- Job: the body of a closed servo motor. It holds the stator, centres both end shields and carries most of about 60 W of heat to the front.
- Datum: front end face and axis. The shields' faces are 88 mm apart, with an 86 mm square outline.
- Shield spigots: 75.98 mm diameter, 5 mm long, each with an O-ring of 1.5 mm cord on a 73.6 mm groove.
- Stator stack: 75.9 mm diameter, from 19 to 69 mm, bonded, fitted from the rear. Its end insulation is 74 mm across and reaches forward to 10.5 mm.
- The stack has a notch at 0°, 4.3 mm wide, down to radius 36.8, for a positive stop against 3.8 N m.
- Four M4 tie screws pass lengthwise at radius 42.5, at 61° and every 90°.
- M6 mounting bolts on a 69.6 mm square need tool room along the full length.
- IP54, earthed through its ends; 20,000 a year.

Apart from one screw hole, everything outside the bore is the same along the length, so I saw the housing from a 6063-T6 extrusion. The corner notches for the bolts then come free.

One 76 mm bore, cut in one chucking, takes both spigots and the stack, so all three share a centre. A land of 75 mm diameter, ending at 19 mm, stops the stack on a 0.45 mm ledge and still lets the 74 mm insulation through.

The wall is 4.8 mm at the middle of each flat, which gives an M4 set screw almost seven turns above the stack's notch. At the corner notches it is 3.3 mm.

I extrude eight 4.5 mm screw holes although four are used. The section is then symmetrical, and a sawn length can be machined either end first. Grooves and fine flutes run along the outside. Paint covers only that outside; bore and end faces stay bare for the bond and the earth.

The part in build123d (millimetres):

```python
"""Housing."""

from math import cos, hypot, radians, sin
from build123d import *

FRAME = 86
FLANGE_T = 9
HOUSING_L = 88
FLAT_W, NOTCH_R, EDGE_R = 56, 4.5, 0.8
SEAM_STEP = 0.2  # both shields stand this much proud of the housing
GROOVES, GROOVE_DEPTH = ((16.2, 1.6), (19.8, 2.5), (24.3, 2.5)), 1.5  # distance from the middle and width
FLUTES, FLUTE_W, FLUTE_DEPTH = (33.6, 36.6, 39.6), 1.4, 0.9
DIE_R = 0.4
BORE, LAND_D, LAND_L = 76, 75, 3
TIE_R = 42.5
TIE_ANGLE = 61
TIE_COUNT = 4
TIE_HOLE = 4.5
LEAD_IN = 0.5
M4 = 4
STATOR_SCREW_L = 6
SHEET = 0.5
SHEETS = 100
STACK_AT, STACK_L = 28, SHEET * SHEETS
LOCK_AT = STACK_AT + STACK_L / 2


def half_section(*corners):
    """Outline (radius, z) of a round piece."""
    with BuildSketch(Plane.XZ) as outline:
        Polygon(*corners, align=None)
    return outline.sketch


def polar(radius, angle):
    return radius * cos(radians(angle)), radius * sin(radians(angle))


TIE_SPOTS = [polar(TIE_R, TIE_ANGLE + k * 360 / TIE_COUNT) for k in range(TIE_COUNT)]
SPARE_SPOTS = [(y, x) for x, y in TIE_SPOTS]


def notched_square():
    """The frame's outline, with a notch at each corner for the mounting bolts."""
    with BuildSketch() as outline:
        Rectangle(FRAME, FLAT_W)
        Rectangle(FLAT_W, FRAME)
        fillet(outline.vertices().group_by(lambda v: hypot(v.X, v.Y))[-1], EDGE_R)
        fillet(outline.vertices().group_by(lambda v: hypot(v.X, v.Y))[0], NOTCH_R)
    return outline.sketch


def housing_profile():
    """The outside of the extrusion: six grooves a side, three flutes in each notch wall."""
    with BuildSketch() as cuts:
        for side in (1, -1):
            for distance, width in GROOVES:
                with Locations((side * distance, FRAME / 2)):
                    RectangleRounded(width, 2 * GROOVE_DEPTH, DIE_R)
            with Locations(*[(side * FLAT_W / 2, height) for height in FLUTES]):
                RectangleRounded(2 * FLUTE_DEPTH, FLUTE_W, DIE_R)
    with BuildSketch() as profile:
        add(notched_square())
        offset(amount=-SEAM_STEP)
        with PolarLocations(0, 4):
            add(cuts.sketch, mode=Mode.SUBTRACT)
    return profile.sketch


r, land, shoulder = BORE / 2, LAND_D / 2, STACK_AT - FLANGE_T
with BuildPart() as housing:
    extrude(housing_profile(), HOUSING_L)
    # One bore for both spigots and the stator, with a land for the stack to stop on
    revolve(half_section((0, 0), (r + LEAD_IN, 0), (r, 1), (r, shoulder - LAND_L - 2), (land, shoulder - LAND_L), (land, shoulder),
                         (r, shoulder), (r, HOUSING_L - 1), (r + LEAD_IN, HOUSING_L), (0, HOUSING_L)), Axis.Z, mode=Mode.SUBTRACT)
    with Locations(*TIE_SPOTS, *SPARE_SPOTS):
        Hole(TIE_HOLE / 2)
    with Locations(Plane((FRAME / 2, 0, LOCK_AT - FLANGE_T), z_dir=(1, 0, 0))):  # for the stator screw, at 0° over the stack's notch
        Hole(M4 / 2, STATOR_SCREW_L)

result = housing.part
```
